A running robot's torso is a box, and this is its front wall, carrying about 240 N from shoulders to waist at each landing. Positions are height above the hip axis, then distance from the middle, plus to the robot's left, in mm. Screws pass through into the waist block (M5: 160 and 190, ±13), the shoulder mounts (M6: 379 and 409, ±72) and the side webs (M4: five heights from 204 to 358, ±55.5). M3 screws hold onto it the chest cover (186, ±30; 348, ±56), the power board (225 and 296, ±43; 247, 38 and −10), the computer (304 and 364, ±45) and three modules (201 and 231, 6; 231 and 269, 22; 231 and 269, −20). The power board's switches shed their heat into the plate through a gap pad (235 to 260, −5 to 33), so the metal there stays whole. Yearly need: 600.

Nothing here needs depth, only a flat wall with many holes, so it is cut by laser from 4.76 mm 6061 sheet, then drilled and tapped in a jig. That thickness gives an M3 thread 9.5 turns, so the boards need no nuts or inserts behind the plate.

The outline follows the screws: under 50 mm wide at the bottom edge, 160 mm at the shoulders and 266 mm high. Two windows, 76 × 64 and 31 × 112 mm, take out about 105 g where no screw sits. Their corners have 8 mm radii. At least 9 mm of metal stays between the lower window and the power board's upper screws, and 12 mm between the upper window and the shoulder screws, so the load path down both sides is unbroken.

The model, in CadQuery:

```python
"""Front plate. X is the height above the hip axis, Y runs to the robot's left, and Z to the rear from the plate's outer face.
BATTERY counts Z from the seam, the plane midway between this plate and the torso's rear one."""

import cadquery as cq

SHOULDER_Z = 394
SHOULDER_FACE = 94  # the shoulder pitch drive's face
CLEAR = {2: 2.2, 2.5: 2.7, 3: 3.4, 4: 4.5, 5: 5.5, 6: 6.6}  # ISO 273
SHOULDER_SCREWS = (22, 15)  # inside the drive's face, above and below the axis
FRAME_T = 4.76
FRAME_OUTLINE = [(151, 24, 8), (174, 54, 14), (200, 60.3, 30), (330, 78, 40), (417, 80, 9)]
WEB_T = 7.94
WEB_Y = 51.5
WEB_SCREWS = (204, 38.5, 5)  # in each edge: lowest, pitch, count
WAIST_SCREWS = [(z, y) for z in (160, 190) for y in (-13, 13)]
COVER_SCREWS = [(z, side * y) for z, y in ((186, 30), (348, 56)) for side in (-1, 1)]
BATTERY = (267, 136, 101, -16, 69)  # middle, height, width, nose and back from the seam
POWER_SCREWS = [(-38, -20), (10, -20), *((x, y) for x in (-43, 43) for y in (-42, 29))]  # the first two stand beside the gap pad under the board's switches
COMPUTER = (334, 72, 100)
COMPUTER_SCREWS = [(x, y) for x in (-30, 30) for y in (-45, 45)]
MODULES = {"Inertial sensor": (216, -6, 22, 26, 9), "Voice module": (250, -22, 30, 34, 13), "Radio receiver": (250, 20, 30, 26, 13)}  # place and size


def both_sides(points):
    return [(x, -y, *rest) for x, y, *rest in points] + points[::-1]


SHOULDER_SPOTS = [(SHOULDER_Z + up * SHOULDER_SCREWS[1], side * (SHOULDER_FACE - SHOULDER_SCREWS[0])) for up in (-1, 1) for side in (-1, 1)]
WEB_HEIGHTS = [WEB_SCREWS[0] + k * WEB_SCREWS[1] for k in range(WEB_SCREWS[2])]
WEB_SPOTS = [(z, side * (WEB_Y + WEB_T / 2)) for z in WEB_HEIGHTS for side in (-1, 1)]


def module_ears(length):
    return [(-length / 2 - 4, 0), (length / 2 + 4, 0)]


def frame_plate():
    corners = both_sides(FRAME_OUTLINE)
    body = cq.Workplane("XY").polyline([p[:2] for p in corners]).close().extrude(FRAME_T)
    for x, y, radius in corners:
        body = body.edges("|Z").edges(cq.selectors.NearestToPointSelector((x, y, FRAME_T / 2))).fillet(radius)
    for points, thread in ((WAIST_SCREWS, 5), (SHOULDER_SPOTS, 6), (WEB_SPOTS, 4)):
        body = body.cut(cq.Workplane("XY").pushPoints(points).circle(CLEAR[thread] / 2).extrude(FRAME_T))
    return body.cut(cq.Workplane("XY").pushPoints(COVER_SCREWS).circle(3 / 2).extrude(FRAME_T))


# The power board's x runs to the robot's right and its y upwards; the chest parts are laid out as seen from the front.
threads = [(BATTERY[0] + y, -x) for x, y in POWER_SCREWS] + [(COMPUTER[0] + x, -y) for x, y in COMPUTER_SCREWS]
for z, y, length, *_ in MODULES.values():
    threads += [(z + ear, -y) for ear, _ in module_ears(length)]

plate = frame_plate()
for x, y in (((284, 360), (-32, 32)), ((374, 405), (-56, 56))):
    window = (
        cq.Workplane("XY", origin=(sum(x) / 2, sum(y) / 2, 0))
        .rect(x[1] - x[0], y[1] - y[0])
        .extrude(FRAME_T)
        .edges("|Z")
        .fillet(8)
    )
    plate = plate.cut(window)
plate = plate.cut(cq.Workplane("XY").pushPoints(threads).circle(3 / 2).extrude(FRAME_T))

result = plate
```
